This part closes the back of a prosthetic hand over its circuit board, under a removable outer cover. x runs from the wrist to the fingers, z to the back of the hand, y 0 on the middle.

- Sits on the palm's rim at z 8, x 9 to 70. Pilot holes for 2 × 10 screws at (29, −28.4), (29, 30), (59, −29.5), (59, 30.5).
- Keeps two drive plates down: their ears, top z 8, lie in open notches at x 20.5 to 22.5 and 64 to 65.5, |y| 26 to 28.5.
- Outer cover's inside: top z 24.5 at x 14 and 22.5 to 23 from x 38; sides about y −34 to 37.
- Board: top z 14.6, |y| < 20.
- Push button at (49.5, 0): 19.5 across, with a 22 flange at z 20. It must not fall out, and moves 1 down: 0.3 in its switch, which takes about 1.6 N, and 0.7 in a foam dot.
- Vibration motor 8 × 2 at (29, 0), top z 19.5; beeper at (63, 0).
- 150 a year; splashes, 50 °C.

Little force reaches this lid, so it is a thin shell whose shape comes from what it holds. It is PETG with a 1.6 wall, printed standing on its front rim with a wide brim, and with support under the blocks that begin at x 33, which hang up to about 7 mm out from the wall. It follows the outer cover with 0.2 between them.

Outside |y| 26.2 the shell is solid at x 18 to 33 and 55 to 70. The undersides of these blocks lie at z 8 and close the notches over the drive plates' ears, so the plates need no screws of their own. The four shell screws pass through the same blocks, where there is material for their heads. At (29, −28.4) the 4 mm hole for the head reaches y −26.4, and a block that ended at y −26.2 would leave 0.2 of wall toward the inside, too thin to print. So from x 26 to 33 this block reaches in to y −25.2, for a wall of 1.2; the motors inside end at |y| 24.8, so it still clears them.

A thick ring round the button has a 19.9 bore with a 45° seat below it. The button goes in from inside, and its flange cannot pass. A round pad gives the vibration motor a flat face to be glued to, so its buzz goes into the shell. A 3 mm hole near the beeper lets the sound out. Left open, it would also let water that gets under the outer cover drip onto the board, so a 6 mm self-adhesive acoustic membrane is stuck over it from inside, between the button's ring and the front rim. The print's layers are sanded smooth there first, so that no water creeps along them under the glue.

CAD program (CadQuery, mm):

```python
"""Back shell."""

import math
import cadquery as cq

PLAY = 0.2  # between printed pieces
FAR_OUT = 60  # how far a cutter reaches past its work
LONG_SCREW = (2, 10)
HEAD_RATIO = 1.9
PALM = [
    (7, -28.5, 30, -28, 28.5, (2, 2), 0),
    (14, -32.5, 35.5, -28.5, 26, (2.3, 2.5), -2),
    (23, -34.5, 38, -29, 24, (2.6, 2.8), -4),
    (38, -35, 38.5, -27.5, 24, (3, 3), -4),
    (55, -36, 38.5, -22.5, 24.5, (3.3, 3.2), -2),
    (69, -35.5, 38.5, -18.5, 24, (3.5, 3.4), 0),
    (82, -35.5, 39.5, -14, 22.5, (3.8, 3.4), 3),
    (97, -35, 39.5, -10, 20, (4, 3.4), 5),
]
COVER_WALL = 1.5
SHELL_WALL = 1.6
SKIN = COVER_WALL + PLAY  # depth of this shell's outside under the outer cover's outside
PALM_X = 9
KNUCKLE_X = 70
SPLIT_Z = 8
SHELL_SCREWS = [(29, -28.4), (29, 30), (59, -29.5), (59, 30.5)]
SHELL_SEAT_Z = 10.3
POST_XS = [(18, 33), (55, KNUCKLE_X)]
HEAD_BLOCK = (26, 33, -25.2)  # x from and to, and inner face: leaves a wall of 1.2 beside the first screw's head
BUTTON_X = 49.5
BUTTON_D = 19.5
BUTTON_SEAT_Z = 20
BUTTON_FLANGE_D = 22
PLATE_HALF = 26
BEEPER_X = 63
VIBRATOR_D = 8
VIBRATOR_AT = (29, 0, 19.5)


def section(x, y0, y1, z0, z1, n, mid):
    """The outline across X at x: y0 to y1 wide at height mid, z0 to z1 high. n, above and below: 2 an ellipse, 4 nearly square."""
    y, half, edges = (y0 + y1) / 2, (y1 - y0) / 2, []
    for high, power in zip((z1 - mid, z0 - mid), n):
        turns = [k * math.pi / 400 for k in range(401)]
        rise = [abs(math.sin(t)) ** (2 / power) if 0 < k < 400 else 0 for k, t in enumerate(turns)]
        fine = [cq.Vector(x, y + half * math.copysign(abs(math.cos(t)) ** (2 / power), math.cos(t)), mid + high * r) for t, r in zip(turns, rise)]
        run = [0]
        for a, b in zip(fine, fine[1:]):
            run.append(run[-1] + (b - a).Length)
        points = [fine[0]]
        for k in range(1, 12):
            s = run[-1] * k / 12
            i = sum(r <= s for r in run) - 1
            points.append(fine[i] + (fine[i + 1] - fine[i]) * ((s - run[i]) / (run[i + 1] - run[i])))
        points.append(fine[-1])
        ways = [cq.Vector(0, 0, way * high).normalized() * (run[-1] / 12) for way in (1, -1)]
        edges.append(cq.Edge.makeSpline(points, tangents=ways, parameters=list(range(13)), scale=False))
    return cq.Wire.assembleEdges(edges)


def even(rows, count):
    """Rows at even steps, on curves that pass through the given ones and never overshoot them."""
    flat = [(*r[:5], *r[5], r[6]) for r in rows]
    steps = [math.hypot(b[0] - a[0], max(abs(v - u) for u, v in zip(a[1:5], b[1:5]))) for a, b in zip(flat, flat[1:])]
    rates = [[(v - u) / h for u, v in zip(a, b)] for a, b, h in zip(flat, flat[1:], steps)]
    slopes = [rates[0], *([2 * p * q / (p + q) if p * q > 0 else 0 for p, q in zip(a, b)] for a, b in zip(rates, rates[1:])), rates[-1]]
    out = []
    for i in range(count):
        s, k = i * sum(steps) / (count - 1), 0
        while k < len(steps) - 1 and s > steps[k]:
            s, k = s - steps[k], k + 1
        t, h = s / steps[k], steps[k]
        r = [(1 + 2 * t) * (1 - t) ** 2 * a + t * (1 - t) ** 2 * h * p + t * t * (3 - 2 * t) * b + t * t * (t - 1) * h * q for a, b, p, q in zip(flat[k], flat[k + 1], slopes[k], slopes[k + 1])]
        out.append((*r[:5], (r[5], r[6]), r[7]))
    return out


def body(rows, wall=0, count=12):
    """A smooth solid along X through the rows, wall further in than they say."""
    rows = even(rows, count)
    pairs = [(rows[max(k - 1, 0)], rows[min(k + 1, len(rows) - 1)]) for k in range(len(rows))]
    inset = [(r[0], *(r[i] + wall * math.hypot(1, (b[i] - a[i]) / (b[0] - a[0])) * (1 if i % 2 else -1) for i in range(1, 5)), *r[5:]) for r, (a, b) in zip(rows, pairs)]
    return cq.Workplane(obj=cq.Solid.makeLoft([section(*r) for r in inset]))


def block(x0, x1, y0, y1, z0, z1):
    middle = ((x0 + x1) / 2, (y0 + y1) / 2, (z0 + z1) / 2)
    return cq.Workplane("XY", origin=middle).box(abs(x1 - x0), abs(y1 - y0), abs(z1 - z0))


def post(x, y, z0, z1, d):
    return cq.Workplane("XY", origin=(x, y, z0)).circle(d / 2).extrude(z1 - z0)


def turned(points, at):
    """A profile revolved about the upright through at: points are (r, z)."""
    return cq.Workplane("XZ", origin=at).polyline(points).close().revolve(360, (0, 0, 0), (0, 1, 0))


def screw_seat(d, depth, above, at):
    """The hole for a countersunk screw whose head's top lies at the point at."""
    head, shank = HEAD_RATIO * d / 2 + 0.1, d / 2 + 0.15
    return turned([(0, above), (head, above), (head, -0.1), (shank, shank - head - 0.1), (shank, -depth), (0, -depth)], at)


(x, y, z), bore, flange = VIBRATOR_AT, BUTTON_D / 2 + PLAY, BUTTON_FLANGE_D / 2
bosses = block(*HEAD_BLOCK, -FAR_OUT, 0, 30)
for x0, x1 in POST_XS:  # these close the notches over the drive plates' ears
    for side in (-1, 1):
        bosses = bosses.union(block(x0, x1, side * (PLATE_HALF + PLAY), side * FAR_OUT, 0, 30))
bosses = bosses.union(post(BUTTON_X, 0, BUTTON_SEAT_Z, 30, BUTTON_FLANGE_D + 2))
bosses = bosses.union(post(x, y, z, 30, VIBRATOR_D + 1))

room = body(PALM, SKIN + SHELL_WALL).cut(bosses)

shell = (
    body(PALM, SKIN)
    .intersect(block(PALM_X + 0.1, KNUCKLE_X, -FAR_OUT, FAR_OUT, SPLIT_Z, 40))
    .cut(room)
    .cut(turned([(0, -5), (flange, -5), (flange, 0), (bore, flange - bore), (bore, 20), (0, 20)], (BUTTON_X, 0, BUTTON_SEAT_Z)))
)
for sx, sy in SHELL_SCREWS:
    shell = shell.cut(screw_seat(LONG_SCREW[0], 6, 12, (sx, sy, SHELL_SEAT_Z)))
shell = shell.cut(post(BEEPER_X + 2, 0, 10, 40, 3))  # lets the beeps out under the cover, through a membrane stuck on inside
for sx, sy in SHELL_SCREWS:
    shell = shell.cut(block(sx - 2.2, sx + 2.2, sy, math.copysign(FAR_OUT, sy), SHELL_SEAT_Z + 1, 30))

result = shell
```
